This cap closes the rod end of a 20 mm air cylinder, and the piston stops against it. Depths are from the face that bears on the circlip.

- Housing: 22 mm mouth to 1.3 mm, a 20° cone to a 21 mm seat that ends at 8.5 mm, then a cone to the 20 mm bore.
- Circlip DIN 472 22 x 1 in a 23 mm groove, which the cap and its O-ring, 18 x 1.5, must pass on the way in.
- Air enters the seat from the side beyond 5.5 mm and must reach the piston.
- The piston's elastic washer, 14.8 to 18.4 mm in diameter, lands at 10.1 mm. If overloaded, a 14.4 mm metal hub lands there too.
- A 10 mm rod passes through, with a bought seal 10 x 14 x 2.8 and bush 10 x 12 x 5.
- 10 bar, and blows of 1,150 N toward the circlip.
- 5,000 a year.

Everything here is round and concentric, so the cap is turned from 6061 bar and anodised. Flange, bush seat and seal groove are cut in one chucking, which keeps the rod central.

The outside steps from 21.94 to 20.94 mm. The O-ring sits in an 18.6 mm groove and measures 21.6 mm over its cord, so it passes the 22 mm mouth untouched. In the 21 mm seat it has 1.2 mm of room for 1.5 mm of cord, a squeeze of one fifth.

Beyond the flange a 19 mm spigot leaves a 1 mm gap all round in the seat and 0.5 mm in the bore. The air flows through it to the piston.

Inside, a 12 mm rim holds the rod seal in its 14 mm groove, and a 0.8 mm web parts it from the bush. The bush lies 0.25 mm below the end face, so an overloaded piston lands on solid aluminium.

The model, in CadQuery:

```python
"""Front cap."""

from math import tan, radians
import cadquery as cq

ROD_D = 10
SMALL_LEAD_IN = 0.2
EDGE = 0.3
MOUTH_D = 22
CAP_HEAD = 1  # a cap's length in the mouth
SEAT_D = 21
CONE_ANGLE = 20  # ISO 3601-2 lead-in, from mouth to seat and from seat to bore
SEAT_CONE_L = (MOUTH_D - SEAT_D) / 2 / tan(radians(CONE_ANGLE))
ROD_BUSH = (ROD_D, 12, 5)  # ISO 3547
FRONT_CAP_PLAY = 0.06  # centres the rod bush, with room for the anodising
CAP_GROOVE_D, CAP_GROOVE_W, CAP_GROOVE_Z = 18.6, 2, 2.7
CAP_FLANGE = 5.5  # a cap's length in mouth and seat
SPIGOT_D = 19
RIM_BORE, RIM_T = 12, 0.9  # keeps the rod seal in
ROD_GROOVE_D, ROD_GROOVE_W = 14, 3.15  # for a rod seal 10 x 14 x 2.8
WEB_BORE, WEB_T = 10.6, 0.8  # between rod seal and bush
BUSH_SUNK = 0.25  # keeps the rod bush clear of the piston's hub
ROD_BUSH_Z = RIM_T + ROD_GROOVE_W + WEB_T
FRONT_CAP_L = ROD_BUSH_Z + ROD_BUSH[2] + BUSH_SUNK


def cap_blank(play, length):
    """The face that bears on the circlip lies on z = 0; the spigot's end stops the piston."""
    head, flange = (MOUTH_D - play) / 2, (SEAT_D - play) / 2
    groove, spigot = CAP_GROOVE_D / 2, SPIGOT_D / 2
    profile = [
        (0, 0),
        (head - SMALL_LEAD_IN, 0),
        (head, SMALL_LEAD_IN),
        (head, CAP_HEAD),
        (flange, CAP_HEAD + SEAT_CONE_L),
        (flange, CAP_GROOVE_Z),
        (groove, CAP_GROOVE_Z),
        (groove, CAP_GROOVE_Z + CAP_GROOVE_W),
        (flange, CAP_GROOVE_Z + CAP_GROOVE_W),
        (flange, CAP_FLANGE - SMALL_LEAD_IN),
        (flange - SMALL_LEAD_IN, CAP_FLANGE),
        (spigot, CAP_FLANGE),
        (spigot, length - EDGE),
        (spigot - EDGE, length),
        (0, length),
    ]
    return cq.Workplane("XZ").polyline(profile).close().revolve(360, (0, 0, 0), (0, 1, 0))


rim_bore = cq.Workplane("XY").circle(RIM_BORE / 2).extrude(RIM_T)
rod_groove = cq.Workplane("XY").workplane(offset=RIM_T).circle(ROD_GROOVE_D / 2).extrude(ROD_GROOVE_W)

result = (
    cap_blank(FRONT_CAP_PLAY, FRONT_CAP_L)
    .cut(rim_bore)
    .cut(rod_groove)
    .faces(">Z")
    .workplane(origin=(0, 0, FRONT_CAP_L))
    .cboreHole(WEB_BORE, ROD_BUSH[1], FRONT_CAP_L - ROD_BUSH_Z)
    .faces(">Z")
    .edges(cq.selectors.RadiusNthSelector(0))
    .chamfer(EDGE)
)
```
